Three batteries leave a robot's base through an opening in its rear skirt; this part closes it. Measure from the opening's centre line and the floor.

- The opening is 200 mm wide and runs from the skirt's lower edge at 30 mm up to 232 mm.
- The skirt is 2 mm sheet. It has M4 clinch nuts 107 mm to each side, at heights of 60 and 220 mm.
- Fan screws and air slots begin at 250 mm and must stay clear.
- A band above stands 3 mm proud of the skirt. The plate itself must not stand out further.
- Weight at the rear helps the robot's balance.
- The edges are handled at every battery change.
- Five a year.

The nuts sit in the skirt beside the opening, so the hatch lies on the outside and overlaps. That hides the cut edge and needs no frame or hinge.

It is a flat plate, 228 × 216 mm, laser cut from 2 mm galvanised steel. The overlap is 14 mm at both sides and the top, which puts each screw in the middle of the lap, 7 mm from either edge. The top edge ends at 246 mm, 4 mm below the fan screws. The lower edge is level with the skirt's.

Steel weighs about 0.77 kg here, nearly three times as much as aluminium, and this is a place where weight helps. At 2 mm the plate stays 1 mm behind the band's face. Four 4.5 mm holes take M4 screws. The corners have a 3 mm radius, and tumbling takes the sharpness off all edges before painting.

The model, in build123d:

```python
"""Rear hatch. The opening's centre line is at x = 25, y is the height above the floor, and the plate's face at z = 0 lies on the skirt."""

from build123d import *

CLEAR = {2.5: 2.9, 3: 3.4, 4: 4.5, 5: 5.5, 6: 6.6, 8: 9}


def corners(x, y, z=0, middle=(0, 0)):
    return [Vector(middle[0] + a * x, middle[1] + b * y, z) for a in (-1, 1) for b in (-1, 1)]


SKIRT_T = 2
SKIRT_Z = 30
HATCH_X, HATCH_W, HATCH_TOP, HATCH_LAP = 25, 200, 232, 14  # the opening for the rear batteries, and how far its hatch overlaps it
HATCH_SPOTS = corners(HATCH_W / 2 + HATCH_LAP / 2, 80, 0, (HATCH_X, 140))


def hatch_outline():
    with BuildSketch(Plane.XY.offset(-SKIRT_T)) as outline:
        with Locations((HATCH_X, SKIRT_Z)):
            RectangleRounded(HATCH_W + 2 * HATCH_LAP, HATCH_TOP + HATCH_LAP - SKIRT_Z, 3, align=(Align.CENTER, Align.MIN))
        with Locations(*HATCH_SPOTS):
            Circle(CLEAR[4] / 2, mode=Mode.SUBTRACT)
    return outline.sketch


with BuildPart() as hatch:
    extrude(hatch_outline(), SKIRT_T)

result = hatch.part
```
